Job: carry one end of a toy's foot, roll forward freely, and lock when pushed backward.

- Axle: fixed steel pin, 2.0 mm, between walls 10 mm apart. No regular oiling.
- Two rubber tyres, 8 mm outside, 3.5 mm bore and 2.2 mm wide, must stay on by their own stretch, one on each side of the middle.
- Pawl: a bronze stirrup, 0.1 mm thick and 4.2 mm wide, centred between the walls. Its window is 2.6 mm wide. Its cross-bar works 2.5 to 3.0 mm from the axle's centre and is pulled by the roller. The tyres may not touch it.
- Backward travel before locking: at most 1.6 mm on the floor.
- Loads: 13 N on the axle and up to 15 N on the pawl.
- Quantity: 8,000 a year, four per toy.

Teeth, tyre seats and bearing can be one moulding. Acetal runs dry on a steel pin, and 8,000 a year pays for a mould.

Locking within 1.6 mm needs at least 16 teeth under an 8 mm tyre. I take 18, which gives π × 8/18 = 1.4 mm. Each tooth has a radial face and a sloping back, between radii 2.6 and 3.0 mm. The ratchet is 2 mm wide, to enter the 2.6 mm window.

Beside it, a 4.4 mm hub clears the stirrup's side rails. It is 4.8 mm wide and stops the tyres 0.3 mm clear of the stirrup. The tyre seats are 3.8 mm, which stretches the rubber by a twelfth. The total length of 9.6 mm leaves 0.4 mm between the walls, and the bore is 2.2 mm.

At 15 N the thin bar bears on a tooth with 15/(2 × 0.1) = 75 MPa. That may mark the acetal and should be tested. The gate sits on a tooth's tip, so every gullet stays open.

The part in OpenSCAD (millimetres):

```openscad
// Roller.

$fn = 96;

PLAY = 0.1;  // all round the pin, in the moulded bore
CHANNEL_X = 5;
PIN_D = 2;
ROLLER_HUB = [4.4, 4.8];
ROLLER_SEAT = 3.8;
// a tooth is 1.4 of travel on the floor
RATCHET_TEETH = 18;
RATCHET_R = 3;
RATCHET_ROOT = 2.6;
RATCHET_W = 2;
END_PLAY = 0.2;

ROLLER_LENGTH = 2 * (CHANNEL_X - END_PLAY);
CHAMFER = 0.3;
eps = 0.01;

pitch = 360 / RATCHET_TEETH;

function polar(r, angle) = [r * cos(angle), r * sin(angle)];

module ratchet() {
    linear_extrude(RATCHET_W, center = true)
        polygon([for (k = [0 : RATCHET_TEETH - 1], r = [RATCHET_R, RATCHET_ROOT]) polar(r, k * pitch)]);
}

module seat() {
    hull() {
        cylinder(d = ROLLER_SEAT, h = ROLLER_LENGTH - 2 * CHAMFER, center = true);
        cylinder(d = ROLLER_SEAT - 2 * CHAMFER, h = ROLLER_LENGTH, center = true);
    }
}

module roller() {
    difference() {
        union() {
            ratchet();
            cylinder(d = ROLLER_HUB[0], h = ROLLER_HUB[1], center = true);
            seat();
        }
        cylinder(r = PIN_D / 2 + PLAY, h = ROLLER_LENGTH + 2 * eps, center = true);
    }
}

roller();
```
